Front and rear frames of a low equipment trolley have to be tied together on each side. This part does that, and also supports a side of the upper shelf.

Positions are from the midpoint between the front and rear legs, 71 mm above the floor; y runs front to back.

- Front and rear legs: vertical 19.05 mm round steel tubes at y = ±256, to which this part is welded on their facing sides.
- Shelf underside: z = 379. The shelf rests here but is screwed down elsewhere.
- Castors swivel below, so nothing may reach more than 3 mm under z = 0.
- Bought plugs are available for open ends of 3/4 inch tube, wall 1 to 2 mm.
- Worst load: a door sill holds one leg back with 100 N at the floor, while 75 N presses on mid-span.
- Cleaned daily with disinfectant.

Quantity: 800 a year.

The sill load tries to fold the frame like a parallelogram, so the tie must be stiff at its corners. A bar between the leg tops would put that whole moment into two small welds. A hoop with full-length legs carries it round a bend instead, and its welds can be spaced far apart along each pair of legs.

The moment is 100 N x 440 mm = 44 Nm. In S235 tube of 19.05 x 1.2 mm that is 156 MPa, and the shelf load adds about 31 MPa. Yield is 235 MPa. 

Leg centres are 473.9 mm apart, one tube diameter inside each neighbour, so the tubes touch along their straight lengths. The level run's centre is at 369.5 mm, which brings its top to the shelf. The bends have a 55 mm radius. There are no holes, since no screw is asked for here. The hoop is powder coated with the frame after welding.

The model, in FreeCAD:

```python
"""Side hoop. The origin is the brief's, but front to back runs along x here, not y."""

import math

import FreeCAD as App
import Part
from FreeCAD import Vector

TUBE_D = 19.05
TUBE_WALL = 1.2
TUBE_BORE = TUBE_D - 2 * TUBE_WALL
BEND_R = 55  # on the centre line
FRAME_DEPTH = 512  # between the castor legs, front to back
SIDE_SPAN = FRAME_DEPTH - 2 * TUBE_D
FOOT_Z = 71  # all tube ends, above the floor
BOARD_T = 18
TOP_Z = 468  # upper face of the shelf, above the floor
TALL_RISE = TOP_Z - BOARD_T - TUBE_D / 2 - FOOT_Z  # tube end to the centre of the level run
span = SIDE_SPAN
rise = TALL_RISE
radius = BEND_R
d = TUBE_D
bore = TUBE_BORE

start = Vector(-span / 2, 0, 0)
end = Vector(span / 2, 0, 0)
p1 = Vector(-span / 2, 0, rise - radius)
p2 = Vector(-span / 2 + radius, 0, rise)
p3 = Vector(span / 2 - radius, 0, rise)
p4 = Vector(span / 2, 0, rise - radius)
inset = radius * (1 - math.sqrt(0.5))
mid1 = Vector(-span / 2 + inset, 0, rise - inset)
mid2 = Vector(span / 2 - inset, 0, rise - inset)

path = Part.Wire([
    Part.LineSegment(start, p1).toShape(),
    Part.Arc(p1, mid1, p2).toShape(),
    Part.LineSegment(p2, p3).toShape(),
    Part.Arc(p3, mid2, p4).toShape(),
    Part.LineSegment(p4, end).toShape(),
])


def sweep(diameter):
    profile = Part.Wire([Part.makeCircle(diameter / 2, start, Vector(0, 0, 1))])
    return path.makePipeShell([profile], True, False)


result = sweep(d).cut(sweep(bore))
Part.show(result)
```
